- Needed: 3,000 a year, two per breaker mechanism.
- A strong tension spring pulls on a crank pin through a 5 mm thick hanger plate. The hanger is pressed on the middle of a ball bearing 15 × 32 × 9 mm.
- This part sits on the 15 mm pin between the crank's shoulder, 19 mm across, and the bearing. The gap is 2 mm.
- It sets the bearing's position. It must also keep the hanger on the bearing if their press fit ever works loose.
- The bearing's inner ring ends at 20.4 mm diameter; the outer ring and shield beside it must turn freely.
- The spring's 1,390 N is radial and goes through the bearing, so only small side forces arrive here.
- Indoors, -25 to +40 °C.

The side load is small, so a plain disc in free-cutting steel is enough. It is turned from bar and zinc-plated against rust.

The gap fixes the total thickness at 2 mm. Of that, 0.5 mm is a raised boss, 19 mm across. It touches only the inner ring, which ends at 20.4 mm, and holds the rest of the disc off the turning ring and shield.

The disc is 35 mm across and so overlaps the hanger's 32 mm bore by 1.5 mm all round. A loose hanger can slide 2.5 mm before it meets the disc, and 4.5 mm of its 5 mm thickness is then still on the bearing. The 15.1 mm bore slips over the pin by hand. Small chamfers take off the burrs.

CAD program (FreeCAD, mm):

```python
"""Hanger cheek."""

import FreeCAD as App
import Part
from FreeCAD import Vector

SLIP = 0.1  # the bore's play on the pin, so that it is pushed on by hand
EDGE = 0.3  # chamfer at a bore's mouth or a plate's edge
HANGER_BEARING = (15, 32, 9)  # 6002
CHEEK_D, CHEEK_L, CHEEK_BOSS = 35, 2, 0.5  # the cheek shuts the hanger in on the crank's side; its boss bears on the inner ring only
CRANK_PIN_D = 19


def make_hanger_cheek():
    bore_r = (HANGER_BEARING[0] + SLIP) / 2
    boss_r = CRANK_PIN_D / 2
    cheek_r = CHEEK_D / 2
    corners = [
        (EDGE, bore_r),
        (CHEEK_L - EDGE, bore_r),
        (CHEEK_L, bore_r + EDGE),
        (CHEEK_L, cheek_r - EDGE),
        (CHEEK_L - EDGE, cheek_r),
        (CHEEK_BOSS, cheek_r),
        (CHEEK_BOSS, boss_r),
        (EDGE, boss_r),
        (0, boss_r - EDGE),
        (0, bore_r + EDGE),
    ]
    points = [Vector(x, y, 0) for x, y in corners]
    section = Part.Face(Part.makePolygon(points + points[:1]))
    return section.revolve(Vector(0, 0, 0), Vector(1, 0, 0), 360)


result = make_hanger_cheek()
Part.show(result)
```
